- Closes a greased wheel gearbox and carries the outer ends of its shafts. Coordinates (y rear, z up) from the floor under the wheel axle; x outboard from the robot's middle, mm.
- Case rim: x 143.5. Outline: a belt round radii 20.6 at the axle (0, 38), 14.5 at (−33.1, 61.5), 14.2 at the motor (−48, 63.5) and 17 at (−34, 37). Inside, the wall's radius is 19.18 at the axle and 12.8 at the motor.
- Turning journals: Ø5.9 at the axle, up to 50 N at 100 rpm; Ø7.05 at (−34, 37), up to 90 N for the moments in which its lever lifts the robot, and 125 rpm.
- Fixed steel pins Ø2: at (−33.1, 61.5), end x 144.6, 20 N; at (−19.6, 49.7), end x 144.2, 50 N. The gear on the second ends at x 139.5.
- Case bosses for ST2.2 screws: (10.2, 17.9), (−7, 64), (−54, 45.5).
- A lever turns outside from x 145.8.
- Dust and splashes; 200,000 a year.

Only 2.3 mm lies between the case rim and the lever, so the lid is a flat 1.8 mm plate with everything else on its inner side. The screws are countersunk. Glass-filled PA6 keeps the shaft centres stiff and serves as the bearing material; it is injection moulded without slides.

- Plain holes of 6.2 and 7.2 mm carry the journals. At the axle, 1.5 mm of the hole is left beyond its chamfer: 50 N on 5.9 × 1.5 mm is 5.6 MPa, at only 31 mm/s. The other journal bears more, but only while its lever climbs: 90 N on 7.05 × 1.5 mm is 8.5 MPa, at 46 mm/s at most, which greased PA6 stands for such moments.
- The pins end in blind 2.05 mm holes, so grease stays in. At the second pin a 4.8 mm post reaches in to x 139.8, just clear of its gear. Less the chamfers, that gives 3.8 mm of support: 50/(2 × 3.8) = 6.6 MPa.
- Two pins and two journals must find their holes at once. Two curved ribs, 5 mm deep and tapered, therefore enter the case first and centre the lid with 0.05 mm of play. Chamfers at the holes do the rest.

CAD program (FreeCAD, mm):

```python
"""Left gear lid, drawn lying: its x and y are the brief's y and z, and its z is the brief's x."""

import FreeCAD as App
import Part
from FreeCAD import Vector
from math import acos, atan2, cos, degrees, dist, radians, sin, tan

DRAFT = 0.6
RUN = 0.2
SMALL = {"clear": 2.4, "boss": 4.6}  # thread-forming, ST2.2
SUNK_HEAD = 4.0
AXLE = (0, 38)
WHEEL_MOTOR_AT = (-48, 63.5)
CLIMB_AT = (-34, 37)
# gears: module, count, shift
PINION, FIRST_WHEEL = (0.5, 12, 0.35), (0.5, 48, -0.35)
FIRST_PINION, SECOND_WHEEL = (0.6, 12, 0.35), (0.6, 48, -0.35)
SECOND_PINION, AXLE_GEAR, CLIMB_GEAR = (0.8, 12, 0.35), (0.8, 45, -0.35), (0.8, 36, -0.35)
CASE_X = 128
CASE_RIM = 143.5
LID_X = 145.3
STAGE_X = (140, 136, 130.5)  # inboard faces of the three stages
CUP_R = 14.4
CASE_SCREWS = ((10.2, 17.9), (-7, 64), (-54, 45.5))


def polar(r, angle, about=(0, 0)):
    return (about[0] + r * cos(radians(angle)), about[1] + r * sin(radians(angle)))


def heading(a, b):
    return degrees(atan2(b[1] - a[1], b[0] - a[0]))


def belt(*circles):
    """The outline of a belt laid anticlockwise round circles (x, y, r)."""
    following = circles[1:] + circles[:1]
    ways = [heading(a, b) - degrees(acos((a[2] - b[2]) / dist(a[:2], b[:2]))) for a, b in zip(circles, following)]
    edges = []
    for c, after, come, go in zip(circles, following, ways[-1:] + ways[:-1], ways):
        arc = [Vector(*polar(c[2], come + (go - come) % 360 * k / 2, c), 0) for k in range(3)]
        edges.append(Part.Arc(*arc).toShape())
        edges.append(Part.LineSegment(arc[2], Vector(*polar(after[2], go, after), 0)).toShape())
    return Part.Face(Part.Wire(edges))


def between(a, to_a, b, to_b, side=1):
    """The centre that lies to_a from a and to_b from b, left of the way from a to b."""
    return polar(to_a, heading(a, b) + side * degrees(acos((to_a ** 2 + dist(a, b) ** 2 - to_b ** 2) / (2 * to_a * dist(a, b)))), a)


def rod(d, at, start, end):
    return Part.makeCylinder(d / 2, end - start, Vector(*at, start))


def spin(*corners, at=(0, 0), arc=(0, 360)):
    """Revolves an outline of corners (radius, z) about the upright through at."""
    points = [Vector(r, 0, z) for r, z in corners]
    face = Part.Face(Part.makePolygon(points + points[:1]))
    solid = face.revolve(Vector(0, 0, 0), Vector(0, 0, 1), arc[1] - arc[0])
    solid.rotate(Vector(0, 0, 0), Vector(0, 0, 1), arc[0])
    solid.translate(Vector(*at, 0))
    return solid


def lean(depth):
    """How far a drafted face moves over that depth."""
    return abs(depth) * tan(radians(DRAFT))


def countersink(at, face, way):
    clear = SMALL["clear"]
    return spin((0, face), (SUNK_HEAD / 2, face), (clear / 2, face + way * (SUNK_HEAD - clear) / 2), (clear / 2, face + way * 2), (0, face + way * 2), at=at)


def lead_in(d, at, mouth, size):
    """Chamfers the mouth of a bore that runs up from there."""
    return Part.makeCone(d / 2 + size, d / 2 - 0.1, size + 0.1, Vector(*at, mouth))


def apart(a, b):
    return a[0] * (a[1] + b[1]) / 2


def tip_r(gear):
    module, count, shift = gear
    return module * (count / 2 + 0.95 + shift)


SECOND_AT = between(AXLE, apart(AXLE_GEAR, SECOND_PINION), CLIMB_AT, apart(CLIMB_GEAR, SECOND_PINION), -1)
FIRST_AT = between(SECOND_AT, apart(SECOND_WHEEL, FIRST_PINION), WHEEL_MOTOR_AT, apart(FIRST_WHEEL, PINION), -1)
FIRST_PIN, SECOND_PIN = (130.6, 14), (128.2, 16)  # inboard end and length; both ends lie in blind holes


def case_plan(inset=0.0):
    return belt((*AXLE, tip_r(AXLE_GEAR) + 2.3 - inset), (*FIRST_AT, tip_r(FIRST_WHEEL) + 2.4 - inset), (*WHEEL_MOTOR_AT, CUP_R - inset), (*CLIMB_AT, tip_r(CLIMB_GEAR) + 2.3 - inset))


def make_left_gear_lid():
    plan = case_plan(lean(CASE_RIM - CASE_X))
    plan.translate(Vector(0, 0, CASE_RIM))
    lid = plan.extrude(Vector(0, 0, LID_X - CASE_RIM))
    lid = lid.multiFuse([rod(SMALL["boss"] + 1.2, at, CASE_RIM, LID_X) for at in CASE_SCREWS])

    post_top = STAGE_X[0] - 0.2
    post = Part.makeCone(4.8 / 2, 4.8 / 2 + lean(CASE_RIM - post_top), CASE_RIM - post_top, Vector(*SECOND_AT, post_top))
    lid = lid.fuse(post).removeSplitter()

    holes = [rod(6 + RUN, AXLE, CASE_RIM - 1, LID_X + 1), rod(7 + RUN, CLIMB_AT, CASE_RIM - 1, LID_X + 1)]
    holes += [countersink(at, LID_X, -1) for at in CASE_SCREWS]
    for at, pin in ((FIRST_AT, FIRST_PIN), (SECOND_AT, SECOND_PIN)):
        holes.append(rod(2.05, at, STAGE_X[0] - 1, sum(pin) + 0.1))
    for hole in holes:
        lid = lid.cut(hole)

    # two pilots enter the case before the pins and journals meet their holes
    for at, r, arc in ((AXLE, tip_r(AXLE_GEAR) + 0.65, (-110, 40)), (WHEEL_MOTOR_AT, CUP_R - 1.65, (100, 190))):
        lid = lid.fuse(spin((r - 1.4, CASE_RIM), (r, CASE_RIM), (r - 0.3, CASE_RIM - 5), (r - 1.3, CASE_RIM - 5), at=at, arc=arc))
    lid = lid.removeSplitter()

    for d, at, mouth in ((2.05, FIRST_AT, CASE_RIM), (2.05, SECOND_AT, post_top), (6 + RUN, AXLE, CASE_RIM), (7 + RUN, CLIMB_AT, CASE_RIM)):
        lid = lid.cut(lead_in(d, at, mouth, 0.3))
    return lid.removeSplitter()


result = make_left_gear_lid()
Part.show(result)
```
